The live contacts of a 16 A socket are brass sleeves, slit at the mouth into four fingers 20 mm long. A separate spring has to press these fingers onto the plug's pin. A portable distribution board holds twelve such sleeves, so 24,000 springs are needed a year.
- Pin: 5 mm in diameter.
- Sleeve: 7.5 mm outside. A groove 7.2 mm in diameter and 5.3 mm wide begins 4 mm behind the mouth.
- The spring goes on over the mouth and must then stay in the groove while plugs are pushed in and drawn.
- All four fingers must be pressed, and must follow the pin each time.
- Around the groove, 13 mm in diameter is free.
- The air reaches 75 °C and the contact runs hotter under load. The grip must not fade with this heat, nor the spring rust in damp air.

Brass fingers alone would slowly lose their grip when warm, so a steel band supplies the force. Stainless spring steel 301 keeps its spring at this heat and doesn't rust in damp air.

The band is sheared from 0.5 mm strip, 5 mm wide, and curled. It lies in the 5.3 mm groove with 0.3 mm to spare, so it can't creep along the sleeve. It is curled tighter than the 7.2 mm at which it sits, and therefore presses at once; the contact force is to be tested.

It wraps 320°. The open 40° is less than the quarter turn that each finger covers, so all four are pressed. The ends run straight for 0.7 mm and stand slightly off the brass.

To reach the groove the band must open from 7.2 to 7.5 mm. If it opens evenly, this adds 190,000 × 0.25 × (1/3.85 - 1/4.0) = 460 MPa to its seated stress, to be tested.

The model, in build123d:

```python
"""Sleeve spring 5, drawn as it sits in its groove; before it is fitted it is curled tighter than this."""

from build123d import *

SLEEVE_WALL = 1.25
BAND_W = 5
BAND_ARC = 320
BAND_LEG = 0.7
BAND_GROOVE = (5.3, 0.15)
BAND_T = {5: 0.5, 6: 0.5, 7: 0.6, 8: 0.6, 10: 0.6}  # its strip for each size of pin


def band_seat(pin):
    """Radius of the groove in which a sleeve's spring lies."""
    return pin / 2 + SLEEVE_WALL - BAND_GROOVE[1]


pin = 5

with BuildPart() as part:
    with BuildSketch(Plane.XZ):
        with Locations((band_seat(pin), 0)):
            Rectangle(BAND_T[pin], BAND_W, align=Align.MIN)
    revolve(axis=Axis.Z, revolution_arc=BAND_ARC)
    for end in part.faces().sort_by(SortBy.AREA)[:2]:
        extrude(end, BAND_LEG)

result = part.part
```
